Please draw the closing cap for the centre bore of a rotary table. Fixtures are centred in this bore, and an angle encoder sits beneath it. Coolant and fine chips collect in the bore all shift and must not get past the cap. It comes out only when the encoder is serviced.

Depths are from the platen's top. The bore is 120 H7 and ends at 45 mm on a flat shoulder with four M5 threads, 9 mm deep, at radius 51 mm, the first at 45°. Inside the shoulder an 82 mm bore goes on down, with a lead-in 3 mm long at its mouth. Screw heads stand in it, their tops at 55 mm. The upper 30 mm of the 120 mm bore must stay free for fixtures, and nothing may rise into it.

The cap carries no load beyond its own sealing. One per table makes 20 a year.

The cap is a stepped disc, turned from C45 and blackened. Its upper part is 15 mm thick and fills the bore from 45 to 30 mm depth. At 119.5 mm across it drops in freely and leaves the ground 120 mm bore unmarked.

The seal sits on a plug, 81.9 mm across, that enters the lower bore. There it lies inside the four screws, so coolant that runs down their holes still meets the O-ring. The groove starts 4.1 mm below the shoulder, beyond the 3 mm lead-in, so the 2 mm cord bears on the full bore. The plug is 9 mm long and stays 1 mm above the screw heads below.

The M5 heads are sunk 6 mm, which puts them 1 mm under the cap's face and out of the fixtures' way.

With its O-ring gripping 50 mm down a close bore, the cap offers no edge to pull on. A blind M6 thread in the middle takes a puller and opens no path for coolant.

CAD program (CadQuery, mm):

```python
"""Centre cap. z = 0 is the face that rests on the shoulder, 45 mm below the platen's top; z points up."""

import cadquery as cq

PITCH = {4: 0.7, 5: 0.8, 6: 1, 8: 1.25, 10: 1.5, 12: 1.75, 16: 2, 24: 3, 30: 3.5, 36: 4}  # ISO 261
CORE = {4: 3.3, 5: 4.2, 6: 5, 8: 6.8, 10: 8.5, 12: 10.2, 16: 14, 24: 21, 30: 26.5, 36: 32}
CLEAR = {4: 4.5, 5: 5.5, 6: 6.6, 8: 9, 10: 11, 12: 13.5, 16: 17.5, 24: 26, 30: 33}  # ISO 273
SINK = {4: 8, 5: 10, 6: 11, 8: 15, 10: 18, 12: 20, 16: 26, 24: 40, 30: 50}  # DIN 974
GROOVE = {2: (1.6, 2.8), 3: (2.4, 4.1), 4: (3.2, 5.4), 5.3: (4.3, 7.2)}  # O-ring grooves by cord: depth, width
SUNK = {d: d + 1 for d in SINK}  # depth of a counterbore
CAP_PLAY = 0.1  # off the diameter of a pilot that only seals
HOLE_PLAY = 0.5  # on the diameter, where a piece only passes through
BREAK = (0.5, 0.5)
EDGE = (1, 1)
CENTRE_BORE = 120
CENTRE_CAP_T, CENTRE_CAP_PILOT_L, CENTRE_CAP_SEAL_Z, CENTRE_CAP_SCREWS = 15, 9, -5.5, (51, 4, 45)
BUSH_ROOM_D = 82

flange = (
    cq.Workplane("XY")
    .circle((CENTRE_BORE - HOLE_PLAY) / 2)
    .extrude(CENTRE_CAP_T)
    .edges("%CIRCLE")
    .chamfer(*EDGE)
)
pilot = (
    cq.Workplane("XY")
    .circle((BUSH_ROOM_D - CAP_PLAY) / 2)
    .extrude(-CENTRE_CAP_PILOT_L)
    .faces("<Z")
    .edges()
    .chamfer(*BREAK)
)

# The seal sits on the pilot, inside the screws.
depth, width = GROOVE[2]
groove = (
    cq.Workplane("XY", origin=(0, 0, CENTRE_CAP_SEAL_Z - width / 2))
    .circle(BUSH_ROOM_D / 2)
    .circle(BUSH_ROOM_D / 2 - depth)
    .extrude(width)
)
cap = flange.union(pilot).cut(groove)

r, count, first = CENTRE_CAP_SCREWS
cap = (
    cap.faces(">Z")
    .workplane(origin=(0, 0, 0))
    .polarArray(r, first, 360, count)
    .cboreHole(CLEAR[5], SINK[5], SUNK[5], depth=CENTRE_CAP_T)
)

# The middle hole takes a puller.
cap = cap.faces(">Z").workplane(origin=(0, 0, 0)).hole(CORE[6], 12 + 3 * PITCH[6])
cap = cap.faces(">Z").workplane(origin=(0, 0, 0)).hole(6, 12)

result = cap
```
